- The job: a fixed axle sleeve on which the front guide wheel of a crawler track turns.
- Two bearings 6004 (bore 20, width 12 mm) run on it. Their inner end faces are 34 mm either side of the middle, and their inner rings are 27 mm across outside.
- Between the bearings, the wheel's hub has a 36 mm bore.
- Fork legs stand 98.4 mm apart. An M12 stud through legs and sleeve draws them in, by 0.4 mm a side at most, until they grip the sleeve's ends.
- Each bearing carries up to 4.3 kN.
- Wheel, bearings and sleeve must hold together as one unit before they go into the fork.
- Wet and muddy.
- Quantity: 240 a year.

The sleeve spaces the bearings, carries them and stops the fork from pinching the wheel. I turn it from 25 mm bright bar in S235 and leave the middle 68 mm at bar size. That shoulder bears on the inner rings alone and clears the hub's bore.

The journals are 20.01 mm for a light grip. Outside each bearing a groove 19 mm across and 1.3 mm wide takes a standard circlip, so the wheel can be built on the bench.

At 97.6 mm long, the sleeve leaves 0.4 mm a side, which the legs close as the stud is tightened. A 12.5 mm bore passes the M12 stud and is drilled from both ends, since it is nearly eight diameters long. From bearing centre to sleeve end is 8.8 mm: 4.3 kN × 8.8 = 38 N m on 665 mm³, or 57 MPa. Zinc plating keeps rust off. At 8 µm thick it adds 0.016 mm to a diameter, so I turn the journals to 19.994 mm and they finish at 20.01.

The model, in CadQuery:

```python
"""Idler sleeve."""

import cadquery as cq

PLATE = 5
BORE_GRIP = 0.01
BORE = 20
BEARING_W = 12
BORE_SEAT = (BORE + BORE_GRIP) / 2
BEARING_Z, SHOULDER_D, SLEEVE_BORE = 34, 25, 12.5
GROOVE_D = 19
GROOVE_W = 1.3
BEAM_HALF = 65
BEAM_IN = BEAM_HALF - PLATE
SHIM, FORK_PLAY = (13, 24, 0.8), 0.4  # shims of 0.3 to 1.5 fill the gap on each side between the fork and the steel channel that it slides in; the axle nuts draw the fork's legs onto the sleeve
FORK_HALF = BEAM_IN - SHIM[2]
FORK_T = 10
IDLER_SLEEVE = FORK_HALF - FORK_T - FORK_PLAY


def turned(profile):
    """A body of revolution about z."""
    return cq.Workplane("XZ").polyline(profile).close().revolve(360, (0, 0, 0), (0, 1, 0))


def both_ends(half):
    """A half section that is the same at both ends, from its half at +z."""
    return [*half, *[(r, -z) for r, z in reversed(half)]]


def circlip_groove(z, seat=BORE_SEAT):
    return [(seat, z), (GROOVE_D / 2, z), (GROOVE_D / 2, z + GROOVE_W), (seat, z + GROOVE_W)]


half = IDLER_SLEEVE

result = turned(both_ends([
    (SHOULDER_D / 2, BEARING_Z),
    (BORE_SEAT, BEARING_Z),
    *circlip_groove(BEARING_Z + BEARING_W),
    (BORE_SEAT, half - 0.5),
    (BORE_SEAT - 0.5, half),
    (SLEEVE_BORE / 2, half),
]))
```
